- One end seat and guide of a compression spring that pushes two levers apart in a patient hanger.
- Datum: the 6 mm dowel that carries this seat in its lever. The other lever's dowel is 118.4 mm away at rest and 93.6 mm at full load.
- The seat swings in a lever slot 14.6 mm wide. A 25 mm disc clears the lever only from 12.2 mm off the datum.
- Spring: 25 mm outside, 12.5 mm bore, 89 mm free, 84 N/mm, at most 26.7 mm of travel.
- The opposite seat faces the spring 15.5 mm from its own dowel. Its guide has an 8 mm bore, open 67.5 mm from that dowel and full size down to 15.5 mm.
- Greased, in constant small motion. 60 a year.

The spring's travel fixes the seat face. At 15.5 mm from the dowel, the spring is 87.4 mm long at rest, with 133 N of preload. At full load it is 62.6 mm long: 26.4 mm of travel, inside its 26.7 mm limit, and 2.2 kN.

Everything is round about one axis except the dowel's hole, so it is turned from free-cutting steel. A 14 mm tail fits the lever's slot. The 25 mm flange starts at 13 mm, just clear of the lever, which leaves it 2.5 mm thick. Bending at its root is about 115 MPa.

A 12 mm collar, 3 mm long, centres the spring. The 7.92 mm guide then runs to 71.5 mm from the dowel. It stays 20.6 mm inside the other bore at rest and stops 6.6 mm short of the bore's end at full load. The 6.1 mm cross hole lets the seat tilt on its dowel.

The model, in CadQuery:

```python
"""Spring rod."""

import cadquery as cq

LEAD_IN = 0.5
DOWEL = 6
SEAT_TAIL, SEAT_NECK, SEAT_FACE, GUIDE_D, GUIDE_L, GUIDE_SLEEVE = 14, 13, 15.5, 8, 56, 12
SPRING_D = 25


def stepped(start, *steps):
    """Half section of a stepped shaft or bore along z: each step is (diameter, where it ends)."""
    points = [(0, start)]
    for d, end in steps:
        points += [(d / 2, start), (d / 2, end)]
        start = end
    points.append((0, start))
    return cq.Workplane("XZ").polyline(points).close()


def spring_seat(*guide):
    """About its dowel; the spring lies toward +z."""
    dowel_hole = cq.Workplane("YZ").circle((DOWEL + 0.1) / 2).extrude(SEAT_TAIL / 2, both=True)
    return (
        stepped(-6.5, (SEAT_TAIL, SEAT_NECK), (SPRING_D, SEAT_FACE), *guide)
        .revolve(360, (0, 0), (0, 1))
        .faces("<Z or >Z")
        .edges()
        .chamfer(LEAD_IN)
        .cut(dowel_hole)
    )


result = spring_seat((GUIDE_SLEEVE, SEAT_FACE + 3), (GUIDE_D - 0.08, SEAT_FACE + GUIDE_L))
```
